An aileron servo lies inside a drone's wing, with its arm standing out through the surface. This part closes the bay around the arm.

Datum: the middle of the opening, with one axis along the span and one along the chord.
- The opening is 74 mm square, with 1.5 mm corner radii, in a 0.7 mm skin.
- The wing surface curves only along the chord here, by about 0.3 mm over the opening, and the part should lie flush.
- Four seats for 2.2 mm screws, 32 mm from the middle both ways. They are in a ledge that follows the wing's curve, reaches 6 mm in from the opening's edges and lies 0.88 mm below the wing's surface: the skin and a 0.18 mm glue line.
- The arm is 2.5 mm thick and up to 8 mm wide. It stands 15 mm outboard and 3 mm aft of the middle, and swings 20 degrees each way along the chord, about an axis some 17 mm below the surface.
- Outside the wing, the arm's end carries a pushrod's ball link, about 12 mm across along the span with its M2 screw.
- Taken off to service the servo. 200 a year.

A surface that curves one way by 0.3 mm doesn't need a mould. The part is cut from flat 0.7 mm ABS sheet, the same thickness as the skin around it, and stays flat until it is fitted. The wing's curve has a radius of about 2.1 m, which strains the sheet by only 0.35 / 2100 = 0.02%, so if it were rolled to that curve it would spring back flat. The screws draw it down onto the curved ledge with less than 0.1 N each.

On a ledge 0.88 mm deep, the bare 0.7 mm sheet would sit 0.18 mm low. So the cover has a border of 0.18 mm glass-cloth tape on its inside, which rests on the ledge and brings the outside flush: 0.7 + 0.18 = 0.88 mm. It is not PVC tape, whose plasticiser can craze ABS. The strips are 10 mm wide, which leaves 1.5 mm to the end of the arm's slot. They butt at the corners, since an overlap would lift the cover by another 0.18 mm, and are pierced at the screw holes.

It is 73 mm square, which leaves a 0.5 mm gap all round and just clears the opening's rounded corners. The four screw holes are 2.5 mm, 4.5 mm in from the edges.

The arm's slot is 5 mm wide, so there is more than 1 mm on each side of a 2.5 mm arm. At 20 degrees the arm's middle moves 17 x tan 20° = 6 mm along the chord, and with half its width it needs about 10 mm each way. The slot is 44 mm long, so the arm stays free well past its normal travel, for instance while the servo is being set up. The ball link doesn't pass the slot, so its screw is undone before the cover is lifted off.

The part in build123d (millimetres):

```python
"""Servo cover, curved as it is when screwed down.

The origin is on the inside, at the middle of the front edge; x runs outboard, y aft, and the outside faces -z.
The tape on the inside, which packs the cover 0.18 off its ledge, is left out.
"""

from math import atan2, degrees, hypot, radians, sqrt, tan
from build123d import *

SKIN_WALL = 0.7
SEAM = 0.5
WING_LE = 478
WING_ROOT = 134
WING_TIP = 1300
ROOT_CHORD, TE_SWEEP, THICKNESS, TE_HALF = 412, 2, 0.1, 1.2
TIP_ROUND, TIP_RAKE = 100, 185
AILERON_FROM = 522
SERVO_U, SERVO_V = 250, -118  # aileron servo, along and ahead of the hinge line
SERVO_COVER, ARM_SLOT = (235, -121, 74), (44, 5)  # middle and size; slot for the arm
SERVO_COVER_SCREWS = [(SERVO_COVER[0] + a, SERVO_COVER[1] + b) for a in (-32, 32) for b in (-32, 32)]
SURFACE_CHORD = 78
CLEAR_22 = 2.5


def beside(curve, k, inset):
    """The point of a plane curve at k, moved to its right."""
    (u, v), (u0, v0), (u1, v1) = curve(k), curve(k - 1e-4), curve(k + 1e-4)
    run = hypot(u1 - u0, v1 - v0)
    return u + inset * (v1 - v0) / run, v - inset * (u1 - u0) / run


def solve(f, a, b):
    rising = f(a) < 0
    for _ in range(30):
        a, b = ((a + b) / 2, b) if (f((a + b) / 2) < 0) == rising else (a, (a + b) / 2)
    return a


def peg(plane, d, start, end):
    """A cylinder on a plane's normal."""
    return Solid.make_cylinder(d / 2, end - start, plane.offset(start))


def patch(x, y):
    return Face(Wire.make_polygon([(x[0], y[0]), (x[1], y[0]), (x[1], y[1]), (x[0], y[1])]))


def foil_height(k, half):
    """NACA four-digit thickness at k squared of the chord, with a blunt trailing edge."""
    return 10 * half * (0.2969 * k - 0.126 * k ** 2 - 0.3516 * k ** 4 + 0.2843 * k ** 6 - 0.1036 * k ** 8) + (TE_HALF - SKIN_WALL) * k * k


def foil_point(foil, k, inset):
    """(y, height) on a section (leading edge, chord, half thickness)."""
    lead, chord, half = foil
    return beside(lambda k: (lead + SKIN_WALL + (chord - 2 * SKIN_WALL) * k * k, foil_height(k, half - SKIN_WALL)), k, inset - SKIN_WALL)


def foil_k(foil, y, inset):
    return solve(lambda k: foil_point(foil, k, inset)[0] - y, 0, 1.1)


def foil_at(foil, y, inset=0.0):
    return foil_point(foil, foil_k(foil, y, inset), inset)[1]


def rounding(s, tip, length):
    """1 inboard of a tip, falling on a quarter ellipse towards it."""
    return sqrt(1 - (max(s - tip + length, 0) / length * 0.985) ** 2)


def wing_te(x):
    return WING_LE + ROOT_CHORD - (x - WING_ROOT) * tan(radians(TE_SWEEP))


def wing_foil(x):
    f = rounding(x, WING_TIP, TIP_ROUND)
    lead = WING_LE + TIP_RAKE * (1 - f)
    return lead, wing_te(x) - lead, SKIN_WALL + ((wing_te(x) - WING_LE) * THICKNESS / 2 - SKIN_WALL) * f ** 0.7


AILERON = Location((AILERON_FROM, wing_te(AILERON_FROM) - SURFACE_CHORD, 0), -TE_SWEEP)


def at(place, x=0.0, y=0.0, z=0.0):
    return (place * Pos(x, y, z)).position


def servo_cover_arc():
    """The servo cover's own axes, on its inside at its front edge; its inner radius; its angle."""
    u, v, size = SERVO_COVER
    half = size / 2 - SEAM
    front, middle, back = (Vector(0, v + d, SKIN_WALL - foil_at(wing_foil(p.X), p.Y)) for d in (-half, 0, half) for p in [at(AILERON, u, v + d)])
    arc = Edge.make_three_point_arc(front, middle, back)
    heading = arc.tangent_at(0)
    return Location((u, front.Y, front.Z), (degrees(atan2(heading.Z, heading.Y)), 0, 0)), round(arc.radius), degrees(arc.length / round(arc.radius))


def on_servo_cover(u, v):
    """A plane that touches the servo cover's outside, in the cover's own axes."""
    _, radius, _ = servo_cover_arc()
    turn = degrees((v - SERVO_COVER[1] + SERVO_COVER[2] / 2 - SEAM) / radius)
    return Plane(Pos(u - SERVO_COVER[0], 0, radius) * Rot(turn, 0, 0) * Pos(0, 0, -radius - SKIN_WALL) * Rot(180, 0, 0))


_, radius, angle = servo_cover_arc()
with BuildPart() as cover:
    edge = Plane.XZ * patch((SEAM - SERVO_COVER[2] / 2, SERVO_COVER[2] / 2 - SEAM), (-SKIN_WALL, 0))
    revolve(edge, Axis((0, 0, radius), (1, 0, 0)), angle)
    with BuildSketch(on_servo_cover(SERVO_U, SERVO_V)):
        SlotOverall(*ARM_SLOT, rotation=90)
    extrude(amount=3, both=True, mode=Mode.SUBTRACT)
    add([peg(on_servo_cover(*p), CLEAR_22, -3, 1) for p in SERVO_COVER_SCREWS], mode=Mode.SUBTRACT)

result = cover.part
```
